- Holds the free-end bearing of a router's cross screw. Datum: the outer face of a steel plate, on the screw's nominal axis.
- Plate: 8 mm thick and 46 mm square, with a 33 mm hole on the axis and four M4 threads on a 29 mm square. Behind it is a tube, 34 mm square inside.
- The plate is welded, so the bearing must be set by 1 mm each way to meet the screw.
- Bearing 6000: 26 mm outside, 8 mm wide, fixed on the screw's end by a circlip. Its outer ring must slide 2 mm each way as the screw grows.
- The 16 mm screw passes through from behind. The bearing and circlip go on from outside, after this part is in place.
- Load: half of a 1.2 kg screw, turning at up to 720 rpm.
- 20 a year, dry and dusty.

The load is only about 6 N; what counts is a round, smooth seat that can be moved. Everything but the screw holes is round about one axis, so I turn it from 6061 bar and drill the holes in a jig.

The seat is 26.01 mm, a sliding fit for the outer ring. It is 12 mm deep for an 8 mm bearing, which gives 2 mm each way. A 3 mm lip with a 22 mm bore closes the inner end, and the screw passes through it.

To keep the part short outside, the seat sinks into the plate: a boss of 31 mm, 10 mm long, leaves a 2.5 mm wall round the bearing. In the 33 mm hole it can shift 1 mm each way. The four holes are 6 mm for M4 screws, so they allow the same. The flange is 54 mm across and 5 mm thick, and leaves 3.5 mm of metal outside the holes.

The model, in FreeCAD:

```python
"""Bearing flange."""

import FreeCAD as App
import Part
from FreeCAD import Vector

WIDE = {4: 6, 5: 6.5, 6: 7}  # holes of parts that are set in line before they are tightened


def grid(xs, ys):
    return [(x, y) for x in xs for y in ys]


def pair(middle, apart):
    return (middle - apart / 2, middle + apart / 2)


def square(apart, x=0, y=0):
    return grid(pair(x, apart), pair(y, apart))


FLOAT_OD = 26
FLOAT_WAY, FLOAT_SEAT = 22, FLOAT_OD + 0.01  # the middle of H7
BREAK = 0.5  # lead-in chamfer
FLANGE_D, FLANGE_T, FLANGE_BOSS_D, FLANGE_BOSS_L, FLANGE_HOLES, FLANGE_LIP = 54, 5, 31, 10, 29, 3


def holes(body, points, d):
    return body.cut([Part.makeCylinder(d / 2, 2 * FLANGE_BOSS_L, Vector(x, y, -FLANGE_BOSS_L)) for x, y in points])


def turned(profile):
    """A body of revolution about z, from (radius, z) points."""
    points = [Vector(r, 0, z) for r, z in profile]
    face = Part.Face(Part.makePolygon(points + points[:1]))
    return face.revolve(Vector(0, 0, 0), Vector(0, 0, 1), 360)


seat, floor, way = FLOAT_SEAT / 2, FLANGE_LIP - FLANGE_BOSS_L, FLOAT_WAY / 2
boss, rim = FLANGE_BOSS_D / 2, FLANGE_D / 2
part = turned([(way, -FLANGE_BOSS_L), (boss - BREAK, -FLANGE_BOSS_L), (boss, BREAK - FLANGE_BOSS_L), (boss, 0), (rim, 0), (rim, FLANGE_T - BREAK),
               (rim - BREAK, FLANGE_T), (seat + BREAK, FLANGE_T), (seat, FLANGE_T - BREAK), (seat, floor), (way, floor)])
part = holes(part, square(FLANGE_HOLES), WIDE[4])

result = part
Part.show(result)
```
